This shaft carries the rotor of a small conveyor-roller motor and drives the first gear stage, at about 3,400 rpm in either direction and with up to 50 N mm at standstill. Measured from its rear end, it holds a bearing of 6 mm bore from 0 to 5 mm (inner ring 8.9 mm outside), a rotor core of 8 mm bore from 21 to 61 mm, and a bearing of 10 mm bore from 77 to 82 mm (inner ring 12.9 mm outside), which is fitted from the front; a spring on the rear bearing pushes everything forward. Three 18-tooth planets, module 0.6 with a profile shift of -0.3, run round it on 9 mm centres from 88.75 to 93.75 mm inside a fixed 48-tooth ring for 5:1, a washer of 9 mm bore passes over the front end, a carrier turns from 94 mm on, and 20,000 are made a year.

A ratio of 5:1 with a 48-tooth ring needs a 12-tooth sun. Cut plainly, so few teeth would be undercut; a profile shift of +0.3 just avoids that, and with the planets' -0.3 it keeps the 9 mm centres.

The sun is cut on the shaft itself. Its tips measure 8.76 mm, so the 10 mm front bearing and the 9 mm washer both pass over them. Behind it a 5.8 mm neck lies below the tooth roots and lets the hob run out. At 50 N mm the neck sees 16 × 50 / (π × 5.8³) = 1.3 MPa.

Each sun tooth meets a planet 2.4 times a turn, over 8,000 times a minute. I therefore turn the shaft from 16MnCr5, hob the sun, case harden it and grind the seats.

A 12 mm collar between core and front bearing stops both, and stays inside the 12.9 mm inner ring. The core's seat is 0.02 mm tight, with a relief before the collar. A 0.5 mm fillet there would outgrow the 0.3 mm deep relief, and the core's square bore edge would land on it 0.05 mm short of the collar. The fillet is therefore 0.25 mm: it ends at 7.92 mm diameter, inside the 8 mm bore, and the core sits flat on the collar.

CAD program (CadQuery, mm):

```python
"""Rotor shaft."""

from math import acos, cos, pi, radians, sin, tan
import cadquery as cq

LIGHT_PRESS = 0.02
SEAT_PRESS = 0.005
CHAMFER, LEAD, LEAD_DROP = 0.5, 1, 0.3
CABLE_BEARING_W = 8  # ball bearing 6001-2RS C3
REAR_BEARING_BORE, REAR_BEARING_W = 6, 5  # BEARING 696
FRONT_BEARING_BORE, FRONT_BEARING_W = 10, 5  # BEARING 6800
BEARING_AT = 1
SOCKET_L = 11
LAND = 2
LEAD_ROOM = 11
WAVE_ROOM = 1
STACK_L = 40
OVERHANG = 13
COIL_CLEAR = 3
ROTOR_SEAT, COLLAR_D, NECK_D, NECK_L = 8, 12, 5.8, 6.5
COLLAR_ROUND = 0.25  # less than the relief's depth, to clear the core's square bore edge
MODULE = 0.6
PRESSURE_ANGLE = 20
SUN_TEETH = 12
SHIFT = 0.3
BACKLASH = 0.04
ROOT_ROUND = 0.25
FAST_W = 5
END_FLOAT = 0.25
WASHER_T = 0.5
REAR_SHIELD_AT = BEARING_AT + CABLE_BEARING_W
WAVE_AT = REAR_SHIELD_AT + SOCKET_L + LEAD_ROOM
ROTOR_AT = WAVE_AT + WAVE_ROOM
STACK_AT = ROTOR_AT + REAR_BEARING_W + COIL_CLEAR + OVERHANG
FRONT_SHIELD_AT = STACK_AT + STACK_L + OVERHANG + COIL_CLEAR
RING_AT = FRONT_SHIELD_AT + FRONT_BEARING_W + NECK_L - WASHER_T
FAST_AT = RING_AT + WASHER_T + END_FLOAT
COLLAR_Z, JOURNAL_Z = STACK_AT + STACK_L - ROTOR_AT, FRONT_SHIELD_AT - ROTOR_AT
NECK_Z = JOURNAL_Z + FRONT_BEARING_W
SUN_Z, ROTOR_L = FAST_AT + END_FLOAT - ROTOR_AT, FAST_AT + FAST_W - ROTOR_AT


def gear(teeth, shift, backlash, addendum=1, dedendum=1.25):
    """An involute spur gear's outline, with a tooth on +x."""
    angle = radians(PRESSURE_ANGLE)
    base = MODULE * teeth / 2 * cos(angle)
    root, tip = (MODULE * (teeth / 2 + shift + k) for k in (-dedendum, addendum))
    half = (pi / 2 + 2 * shift * tan(angle) - backlash / MODULE) / teeth + tan(angle) - angle

    def polar(r, a):
        return r * cos(a), r * sin(a)

    def point(r, tooth, side):
        roll = acos(min(1, base / r))
        return polar(r, 2 * pi * tooth / teeth + side * (half - tan(roll) + roll))

    radii = [base + (tip - base) * (k / 4) ** 1.5 for k in range(5)]
    outline = cq.Workplane("XY").moveTo(*point(root, 0, -1))
    for n in range(teeth):
        outline = (
            outline
            .lineTo(*point(base, n, -1))
            .spline([point(r, n, -1) for r in radii[1:]], includeCurrent=True)
            .threePointArc(polar(tip, 2 * pi * n / teeth), point(tip, n, 1))
            .spline([point(r, n, 1) for r in radii[-2::-1]], includeCurrent=True)
            .lineTo(*point(root, n, 1))
            .threePointArc(polar(root, 2 * pi * (n + 0.5) / teeth), point(root, n + 1, -1))
        )
    wire = outline.close().val()
    corners = [v for v in wire.Vertices() if v.Center().Length < (root + base) / 2]
    return wire.fillet2D(ROOT_ROUND, corners)


rear, seat, front = (REAR_BEARING_BORE + SEAT_PRESS) / 2, (ROTOR_SEAT + LIGHT_PRESS) / 2, (FRONT_BEARING_BORE + SEAT_PRESS) / 2
shaft = (
    cq.Workplane("XZ")
    .moveTo(0, 0)
    .lineTo(rear - LEAD_DROP, 0)
    .lineTo(rear, CHAMFER)
    .lineTo(rear, REAR_BEARING_W)
    .lineTo(seat - LEAD_DROP, REAR_BEARING_W)
    .lineTo(seat, REAR_BEARING_W + LEAD)
    .lineTo(seat, COLLAR_Z - LAND)
    .lineTo(seat - LEAD_DROP, COLLAR_Z - LEAD)
    .lineTo(seat - LEAD_DROP, COLLAR_Z - COLLAR_ROUND)
    .tangentArcPoint((COLLAR_ROUND, COLLAR_ROUND))
    .lineTo(COLLAR_D / 2, COLLAR_Z)
    .lineTo(COLLAR_D / 2, JOURNAL_Z)
    .lineTo(front, JOURNAL_Z)
    .lineTo(front, NECK_Z)
    .lineTo(NECK_D / 2, NECK_Z)
    .lineTo(NECK_D / 2, SUN_Z)  # the hob runs out in the neck
    .lineTo(0, SUN_Z)
    .close()
    .revolve(360, (0, 0), (0, 1))
)
sun = (
    cq.Workplane("XY")
    .add(gear(SUN_TEETH, SHIFT, BACKLASH))
    .toPending()
    .extrude(ROTOR_L - SUN_Z)
    .translate((0, 0, SUN_Z))
)

result = shaft.union(sun)
```
